- Clamps a conveyor's height carriage to its upright: it sits in the upright's T-slot and is drawn against the lips from behind.
- Slot, measured from the upright's face: mouth 8.2 mm wide, lips 4.5 mm thick, then 20 mm wide down to 7.75 mm depth, narrowing evenly to 11 mm at the floor, 12.25 mm deep. The upright is aluminium.
- Two M8 screws on the slot's centre line, 40 mm apart, come through the mouth and pull.
- A lever presses with 3 kN on a rocking bar, 87 mm from its heel and 14 mm above the middle between the screws; the screws pull 39 mm from the heel. Together they draw 3 x 87 / 39 = 6.7 kN.
- With the lever slack, the part must slide freely along 412 mm of slot, in dusty air.
- Two serve each machine, and 300 machines are built a year: 600.

The part must be strong in a small space and slide when slack. A piece of 14 x 6 mm S355 flat bar does this with two tapped holes; it is sawn, drilled, tumbled and zinc plated.

The slot's sloping sides set the section. Drawn against the lips, the bar's back lies 10.5 mm deep, where the slot is 14.5 mm wide. That leaves 0.25 mm a side, so a bar 15 mm wide would jam.

It is 56 mm long, 8 mm past each screw. It then bears on 2.9 mm of each lip, 2 x 2.9 x 56 = 325 mm², and 6.7 kN presses the aluminium with only 21 MPa on average.

Each M8 thread has the full 6 mm of thickness. The lever presses above their middle, so the upper screw takes more than half the pull; even all of it, 6.7 kN, on a cylinder of 8 mm x 3.14 x 6 mm gives only 44 MPa. Both screws in one bar also keep it in line with the slot.

The model, in FreeCAD:

```python
"""Slot bar. Slides under the lips of the upright's slot.

y = 0 is the face that bears on the lips, 4.5 mm behind the upright's face, and y runs into the slot.
z = 0 is a level on the carriage, 135 mm above the upper screw.
"""

import FreeCAD as App
import Part
from FreeCAD import Vector

CLAMP_Z = (-135, -175)
SLOT_BAR_W, SLOT_BAR_T, SLOT_BAR_END = 14, 6, 8

DRAW_SCREWS = [(0, z) for z in CLAMP_Z]

bar = Part.makeBox(
    SLOT_BAR_W,
    SLOT_BAR_T,
    CLAMP_Z[0] - CLAMP_Z[1] + 2 * SLOT_BAR_END,
    Vector(-SLOT_BAR_W / 2, 0, CLAMP_Z[1] - SLOT_BAR_END),
)
for x, z in DRAW_SCREWS:
    bar = bar.cut(Part.makeCylinder(8 / 2, SLOT_BAR_T, Vector(x, 0, z), Vector(0, 1, 0)))  # M8

result = bar
Part.show(result)
```
